Inner slide of a light meter's battery check. It carries a contact leaf and frees the needle by pressing down a pin. 10,000 a year.

Datum: rest end of a 1.2 mm slot in a 0.8 mm board; x outward (to the left, seen from above with the stroke pointing away), y along the 2.5 mm stroke, z up from the board.

- The slot is 14 mm long, with an entry opening from y 11.8 to 14.6, x −1.7 to 0.6. The board's outer edge is at x 6.35 from y 6.4, cut back to x 4.8 from y 12.1 to 15.7.
- Thumb slider's tongue, 4 × 1.3 mm, enters along x at y 4, z 2.95. Its shoulder and barbs grip 8 mm apart, x 7.4 to −0.6.
- Pin: 1 mm, along x, at x 2.7, y 10.9, z 2.6; press it down 1 mm.
- Spring: 1.76 mm bore, axis x 6.3, z 2.6, from y 7.4; up to 1.5 N.
- Leaf: 5 mm wide, 0.12 mm thick; seat 2 mm above the board; 1.1 mm holes at x 2.05 and 4.65, y −0.1.
- Stay on the board with the cover off. Walls at x 7.6, cover at z 5.4. Below the board, 1.2 mm is free from y 6.7 to 11.9, at x −1.7 to 0.6 and beyond x 5.3. A 3.3 mm shaft stands at x 0.7, y −3.4.

It slides on the board, so I mould it in acetal, which has low friction and can be staked.

A 1 mm keel runs in the 1.2 mm slot and meets the slot's end at rest. Two claws reach under the board with 0.15 mm of total play. They go in at the entry opening and the cut-back edge, both beyond the stroke, so normal travel cannot release them, and they resist the leaf's upward push.

The tongue lies in a notch in each of two runners, which are 8 mm apart over their outer faces. The shoulder seats on one and the barbs catch behind the other. A bridge about 1 mm thick keeps the tongue from lifting out.

A 1.8 mm wide nose with a 40° ramp meets the pin and pushes it down 1.1 mm before the stroke ends. A tapered spigot, 1.6 mm at its root, guides the spring.

Two 1 mm pegs pass through the leaf and are staked to 2 mm heads, so no screw is needed.

The part in OpenSCAD (millimetres):

```openscad
/*
Test slide. The slider's tongue lies in a notch in each runner, and under a bridge between them.
The brief's datum lies at (-8.8, -37.9, -6) here, and its outward x is -x; y and z run the same way.
*/

$fn = 96;
eps = 0.01;

WIDTH = 34;
DRAFT = 0.6;
CLAMP_Z = -3.4;
TAIL_X = 11.5;
TAIL_Y = -27;
TAIL_W = 1.8;
RAMP_ANGLE = 40;
BOARD_Z = -6.8;
BOARD_T = 0.8;
BOARD_TOP = BOARD_Z + BOARD_T;
STROKE = 2.5;
TEST_STEM_AT = [-33.9, -3.05];
TEST_STEM_T = 1.3;
TONGUE_W = 4;
STEM_PLAY = 0.1;
SLIDE_X = [8.2, 16.2];
SLIDE_Y = [-39.3, -30.5];
WEB_Z = -4;
KEEL_X = 8.8;
KEEL_Y = [-37.9, -28.9];
SPRING_X = 15.1;
CLAW_X = [8.35, 15.3];
CLAW_Y = [KEEL_Y[1] - 2, KEEL_Y[1]];
CLAW_Z = BOARD_Z - 0.1;
CLAW_T = 0.85;
RUNNER_END = -42.5;
WIPER_X = 12.15;
WIPER_Y = SLIDE_Y[0] + 0.2;
WIPER_T = 0.12;
PEG_D = 1;
PEGS = [[-1.3, 1.1], [1.3, 1.1]];

// A block that narrows with its draft from z0 to z1.
module rib(x0, x1, y0, y1, z0, z1) {
    size = [abs(x1 - x0), abs(y1 - y0)];
    high = abs(z1 - z0);
    inset = 2 * high * tan(DRAFT);
    translate([(x0 + x1) / 2, (y0 + y1) / 2, z0])
        mirror([0, 0, z1 < z0 ? 1 : 0])
            linear_extrude(height = high, scale = [1 - inset / size[0], 1 - inset / size[1]])
                square(size, center = true);
}

// Guides a spring that leaves toward +y.
module spigot(x, y, z, length) {
    translate([x, y, z])
        rotate([-90, 0, 0])
            cylinder(h = length, r1 = 0.8, r2 = 0.7);
}

module slide_wiper_at(side) {
    translate([side * WIPER_X, WIPER_Y, WEB_Z])
        rotate([0, 180, 0])
            children();
}

module wiper_pegs(staked) {
    head = 2;
    high = 0.4;
    length = WIPER_T + high * (staked ? 1 : pow(head / PEG_D, 2));
    for (p = PEGS)
        translate(p) {
            translate([0, 0, -eps])
                cylinder(h = length + eps, d = PEG_D);
            if (staked)
                translate([0, 0, WIPER_T])
                    cylinder(h = high, d = head);
        }
}

// A sledge on two runners, with a keel, a spring spigot and a nose whose ramp presses the pin fully down before the stroke ends.
// Two claws under the board hold it down against the push of its leaf and the pin.
module slide(side, staked) {
    x0 = side * SLIDE_X[0];
    x1 = side * SLIDE_X[1];
    y0 = SLIDE_Y[0];
    y1 = SLIDE_Y[1];
    heel = TAIL_Y - STROKE + 0.1;
    ramp = 1.8;

    rib(x0, x1, y0, y1, CLAMP_Z, WEB_Z);
    rib(x0, x1, y0, y1, CLAMP_Z, WEB_Z + 1.2);
    for (z = [CLAMP_Z + 1, BOARD_TOP + 0.05]) {
        rib(x0, x0 + side * 1.2, y0, KEEL_Y[1], CLAMP_Z, z);
        rib(x1 - side * 1.3, x1, RUNNER_END, y1, CLAMP_Z, z);
    }

    // keel
    translate([side * KEEL_X, 0, BOARD_TOP + 0.05 - BOARD_T])
        linear_extrude(height = BOARD_T + eps)
            hull()
                for (y = [KEEL_Y[0] + 0.5, KEEL_Y[1] - 0.5])
                    translate([0, y])
                        circle(d = 1);

    // claws
    for (x = CLAW_X)
        translate([0, CLAW_Y[1], 0])
            rotate([90, 0, 0])
                linear_extrude(height = CLAW_Y[1] - CLAW_Y[0])
                    polygon([
                        [side * x, WEB_Z - 0.7],
                        [side * (x + CLAW_T), WEB_Z - 0.7],
                        [side * (x + CLAW_T), CLAW_Z - CLAW_T],
                        [side * (x - CLAW_T - 0.1), CLAW_Z - CLAW_T],
                        [side * (x - CLAW_T - 0.1), CLAW_Z],
                        [side * x, CLAW_Z]
                    ]);

    // nose
    translate([side * TAIL_X, 0, 0])
        rotate([90, 0, 90])
            linear_extrude(height = TAIL_W, center = true)
                polygon([
                    [y1 - 3, WEB_Z],
                    [heel, WEB_Z],
                    [heel + ramp, WEB_Z + ramp * tan(RAMP_ANGLE)],
                    [heel + ramp, -1.3],
                    [y1 - 3, -1.3]
                ]);

    spigot(side * SPRING_X, y1 - 0.5, CLAMP_Z, 4);
    slide_wiper_at(side) wiper_pegs(staked);
}

staked = true;

y = TEST_STEM_AT[0];
z = TEST_STEM_AT[1];
wide = TONGUE_W + STEM_PLAY;

difference() {
    union() {
        slide(-1, staked);

        // bridge
        translate([-TAIL_X - TAIL_W / 2, y - wide / 2 - 1.2, CLAMP_Z])
            cube([TAIL_W, wide + 2.4, -1.3 - CLAMP_Z]);
    }

    // notch
    translate([-TAIL_X, y, z])
        cube([WIDTH, wide, TEST_STEM_T + STEM_PLAY], center = true);

    // gap
    translate([1.3 - SLIDE_X[1], y - wide / 2, WEB_Z - eps])
        cube([SLIDE_X[1] - SLIDE_X[0] - 2.5, wide, z - WEB_Z + eps]);
}
```
